In a benchtop analyzer, a plate carrying all the mechanisms stands above the floor of the case. This part supports one side of that plate.

Datum: the line of the plate's screws, at floor level, midway between them.
- The floor is 3 mm steel sheet. The plate's underside lies 159.4 mm above it.
- The plate is held by two M5 screws from above, 400 mm apart, each reaching 6.5 mm below the plate's underside.
- Load: take half the machine's 110 kg, 540 N, downward. Swinging arms also shake the plate sideways. A similar wall under the plate's rear, square to this one, takes the shaking across the screw line.
- Cables must be able to pass through from one side to the other.
- Room: 33 mm inward and 28 mm outward of the screw line, and 240 mm each way along it.
- Occasional water drips.
- 1,200 a year.

A wall 159.4 mm high has to join a thin floor to a screwed plate, so I fold a channel from 3.04 mm steel DC01. Its two 28 mm lips give a foot to weld to the floor and a seat for the plate. Matching the floor's gauge makes the weld easy.

The channel is 470 mm long, which leaves 35 mm beyond each screw. Two 6.4 mm holes in the top lip take self-clinching M5 nuts, because 3 mm of sheet is too thin for a good M5 thread.

Three 44 mm holes at mid-height pass the cables. The web left between them is (470 − 132) × 3.04 = 1,027 mm², so 540 N gives 0.5 MPa in plain compression. The screws stand 16.5 mm off the middle of the web, so a load that comes down at them also bends it, most of all at the fold beside each screw. There half the load, 270 N, has spread over about 2 × 16.5 = 33 mm: 270 × 16.5 = 4,455 N·mm on 33 × 3.04² / 6 = 51 mm³ gives 88 MPa. DC01 can be counted on for 140 MPa. Strength is no issue; the gauge serves stiffness and welding.

Laser cutting and two folds need no special tools. The part is powder coated together with the base after welding.

CAD program (OpenSCAD, mm):

```openscad
// Bulkhead. x runs along the screw line and y outward; the origin is at floor level,
// midway between the screws, on the web's inward face, 18 mm inward of their line.

$fn = 96;

HEAVY = 3.04;
PLATE_T = 9.53;
CLINCH_HOLE = 6.4;  // for M5 self-clinching nuts
FOOT_H = 12;
BASE_Z = FOOT_H + HEAVY;
PLATE_Z = 184;
UNDER = PLATE_Z - PLATE_T;
BULKHEAD_L = 470;
BULKHEAD_LIP = 28;
BULKHEAD_PITCH = 400;
eps = 0.01;

BULKHEAD_BOLTS = [for (side = [-1, 1]) [side * BULKHEAD_PITCH / 2, BULKHEAD_LIP - 10]];
cable_ways = [-140, 0, 140];
d = 44;
z = (UNDER - BASE_Z) / 2;

high = UNDER - BASE_Z;

// The section of a bent sheet: a channel open towards +x, with an inner bend radius of t.
module folded(lip, h, t) {
    intersection() {
        square([lip, h]);
        difference() {
            offset(r = 2 * t) offset(delta = -2 * t) square([2 * lip, h]);
            offset(r = t) offset(delta = -2 * t) square([2 * lip, h]);
        }
    }
}

// Extrudes a section drawn in (y, z).
module along_x(x0, x1) {
    translate([x0, 0, 0])
        rotate([90, 0, 90])
            linear_extrude(x1 - x0)
                children();
}

difference() {
    along_x(-BULKHEAD_L / 2, BULKHEAD_L / 2)
        folded(BULKHEAD_LIP, high, HEAVY);

    for (x = cable_ways)
        translate([x, -1, z])
            rotate([-90, 0, 0])
                cylinder(d = d, h = 6);

    for (p = BULKHEAD_BOLTS)
        translate([p[0], p[1], high - HEAVY - eps])
            cylinder(d = CLINCH_HOLE, h = HEAVY + 2 * eps);
}
```
